- Seals a service cover over the fuse bay of an outdoor battery: IP66, -15 to 50 °C. The cover comes off only for service.
- All positions are in mm from the middle of the opening, which is 60 wide and 168 high with 6 mm corners.
- The cover is a flat plate of 85 x 200 with 3 mm corners. It sits in a recess of 85.6 x 200.6 with a flat floor.
- Six M3 screws at x ±36.5 and z 0 and ±91.5 go into blind threads. Each passes through a loose spacer ring, 6 in outside diameter and 1.2 high, which sets the gap between cover and floor.
- Rain can creep in along the screws and must not get from there into the bay.
- The rings must come away with the cover: behind the opening lies live 19 V metal.
- 30,000 are needed a year.

The gap is flat and set by the spacers, so a flat ring does the job, die cut from self-adhesive closed-cell foam. Closed cells don't soak up rain, and the adhesive keeps the ring on the cover when that is taken off.

- **Thickness 1.8:** the spacers stop the cover at 1.2, which squeezes the foam by a third however hard the screws are turned.
- **Holes of 5.7:** they are 0.3 smaller than the spacers and grip them, so no ring drops into the live bay.
- **Side strips 12 wide:** the screws lie on their middle line. That leaves 3.1 of foam on both sides of each hole, so water that follows a screw is still shut out of the bay.
- **Outline and window:** the outside matches the cover. The window, 61 x 169, stays 0.5 back from the opening, so no foam hangs over its edge.

CAD program (OpenSCAD, mm):

```openscad
// Cover gasket. Its holes grip the spacers, on which the screws draw the cover down.
// It is drawn lying flat: y here is the opening's z, and z is the foam's thickness.

$fn = 96;

SIDES = [-1, 1];
COVER_SPACER = [3.1, 6, 1.2];
COVER_W = 85;
COVER_H = 200;
COVER_R = 3;
COVER_HOLES = [for (side = SIDES, z = [-91.5, 0, 91.5]) [side * 36.5, z]];
HATCH_W = 60;
HATCH_H = 168;
HATCH_R = 6;
FLAT_GASKET_T = 1.8;

hole_d = COVER_SPACER[1] - 0.3;

module oblong(w, h, r) {
    offset(r)
        square([w - 2 * r, h - 2 * r], center = true);
}

linear_extrude(FLAT_GASKET_T)
    difference() {
        oblong(COVER_W, COVER_H, COVER_R);
        for (p = COVER_HOLES)
            translate(p)
                circle(d = hole_d);
        oblong(HATCH_W + 1, HATCH_H + 1, HATCH_R + 0.5);
    }
```
